When an oven door is latched, a cam on the door hooks behind a small steel lip. Design the post that carries this lip in front of the cabinet.

Distances are forward from the cabinet's front face.
- Lip: 304 plate, 6 mm thick, with a 7.2 mm eye. Its rear face stands at 17, and it must point straight up. The cam pulls on it about 12 mm above the post's axis.
- Cabinet: two 1 mm sheets with 10.5 mm holes, then a steel block from −2 to −12, tapped M10 × 1.
- The fitter must be able to set how hard the door shuts, in steps of 1 mm, from the front. The setting must not work loose.
- The latched cam comes within 10.1 mm of the post's axis, between 8 and 17.
- Pull: the door's springs give 108 N at its middle, about half of it here.
- Room air, solvent vapours.
- 300 a year.

Adjustment from the front suggests a screw. The post is M10 × 1 bar in the tapped block: each whole turn moves the lip by 1 mm and leaves it upright. A lock nut on the cabinet's face holds the setting.

The thread runs from −14 to 9. Two millimetres stand out behind the block, one of them chamfered, so the post can come forward one turn and still fill all 10 mm of thread. In front, a 5 mm nut leaves 4 mm of thread for turning it in.

The plain 10 mm shank ends in a shoulder at 17, which sets the lip's place. A 7 mm spigot, as long as the lip is thick, fills its eye and is welded there; hence 304 for both. The pull of 54 N bends the spigot with 54 × 12 / 33.7 = 19 MPa, so strength is no concern. The shank's radius of 5 mm leaves 5.1 mm to the cam.

It is turned from bright bar, whose diameter already suits the thread.

CAD program (FreeCAD, mm):

```python
"""Keeper post. Screwed in or out by whole turns of 1 and locked by its nut, it sets how hard the door shuts."""

import FreeCAD as App
import Part
from FreeCAD import Vector

DOOR_GAP = 36
CAM_FACE = 19
KEEPER_D = 10
KEEPER_T = 6
KEEPER_OUT, KEEPER_THREAD, KEEPER_SPIGOT = DOOR_GAP - CAM_FACE, (-14, 9), 7


def turned(*points):
    """Revolves a profile of (radius, z) about z."""
    outline = Part.makePolygon([Vector(x, 0, z) for x, z in points + points[:1]])
    return Part.Face(outline).revolve(Vector(0, 0, 0), Vector(0, 0, 1), 360)


r, spigot, tail = KEEPER_D / 2, KEEPER_SPIGOT / 2, KEEPER_THREAD[0]
result = turned((0, tail), (r - 1, tail), (r, tail + 1), (r, KEEPER_OUT), (spigot, KEEPER_OUT), (spigot, KEEPER_OUT + KEEPER_T), (0, KEEPER_OUT + KEEPER_T))

Part.show(result)
```
